Two jaws of a rover's gripper are moved by one lead screw with right and left hand threads. A block at each end holds the screw; both blocks are the same piece, so 2 a year.

Datum: the screw's axis, at the block's face toward the jaws.
- Bearing, 6 × 13 × 5, flush with that face. The screw's shoulder keeps it in from the jaws' side. On one end the 6 mm journal runs on through the block.
- Base plate: its top lies 40 mm below the axis, it is 44 mm wide, and runs 12 mm past the datum face. M4 screws come up through it at ±14 mm from the middle, 5 mm behind the face.
- A shaft coupling begins 14 mm behind the face.

When fully open, each jaw runs against its block with up to 350 N at the axis (the motor's peak of 0.24 N m, all on the jaw that arrives first, on a greased Tr8 × 2 screw with friction 0.1); the controller finds its zero there. Stay low above the axis, to keep clear of what is gripped.

The jaw's push is what loads the block: 350 N × 40 mm = 14,000 N mm at the foot. A 44 × 10 mm section there sees about 19 MPa, so stiffness and threads decide the size rather than stress.

At 10 mm thick, the two M4 threads in the foot have 3 mm of metal on either side, and the block stays on the plate and short of the coupling.

The bearing's seat is 5 mm deep from the jaws' face, 12.99 mm for a light press. An 11 mm bore goes on through: it passes the journal and leaves a shoulder behind the outer ring.

The foot is full width for 14 mm, then the sides taper to 22 mm at the top. The top is only 11 mm above the axis, which still leaves 4.5 mm over the bearing.

It is milled from 6061, with outline and seat in one set-up, so that both blocks hold the screw at the same height.

The part in CadQuery (millimetres):

```python
"""End block. It carries one end of the lead screw, and stops a jaw; z = 0 faces the jaws, y runs to the tips."""

import cadquery as cq

TIGHT = 0.02
PITCH = {3: 0.5, 4: 0.7, 5: 0.8, 6: 1.0, 8: 1.25, 10: 1.5, 12: 1.5, 16: 1.5}
SCREW_BEARING = (6, 13, 5)
GRIPPER_Z, GRIPPER_T, GRIPPER_W, END_BLOCK_T, END_BLOCK_H = 338, 6, 44, 10, 51
SCREW_Z = 384
BLOCK_SCREW_Y = 14


def tap(mouths, size, depth):
    """A blind metric thread, drilled three pitches deeper."""
    return mouths.cboreHole(size - PITCH[size], size, depth, depth + 3 * PITCH[size])


SCREW_H = SCREW_Z - GRIPPER_Z - GRIPPER_T

_, seat, width = SCREW_BEARING
side = [(GRIPPER_W / 2, -SCREW_H), (GRIPPER_W / 2, BLOCK_SCREW_Y - SCREW_H), (seat - 2, END_BLOCK_H - SCREW_H)]
end = (
    cq.Workplane("XY")
    .polyline(side + [(-x, y) for x, y in side[::-1]])
    .close()
    .extrude(-END_BLOCK_T)
    .edges("|Z")
    .edges("not <Y")
    .fillet(6)
)
end = end.faces(">Z").workplane(origin=(0, 0, 0)).cboreHole(seat - 2, seat - TIGHT / 2, width)
end = end.faces(">Z").edges(cq.selectors.RadiusNthSelector(-1)).chamfer(0.3)
end = tap(
    end.faces("<Y")
    .workplane(origin=(0, -SCREW_H, -END_BLOCK_T / 2))
    .pushPoints([(-BLOCK_SCREW_Y, 0), (BLOCK_SCREW_Y, 0)]),
    4,
    8.2,
)

result = end
```
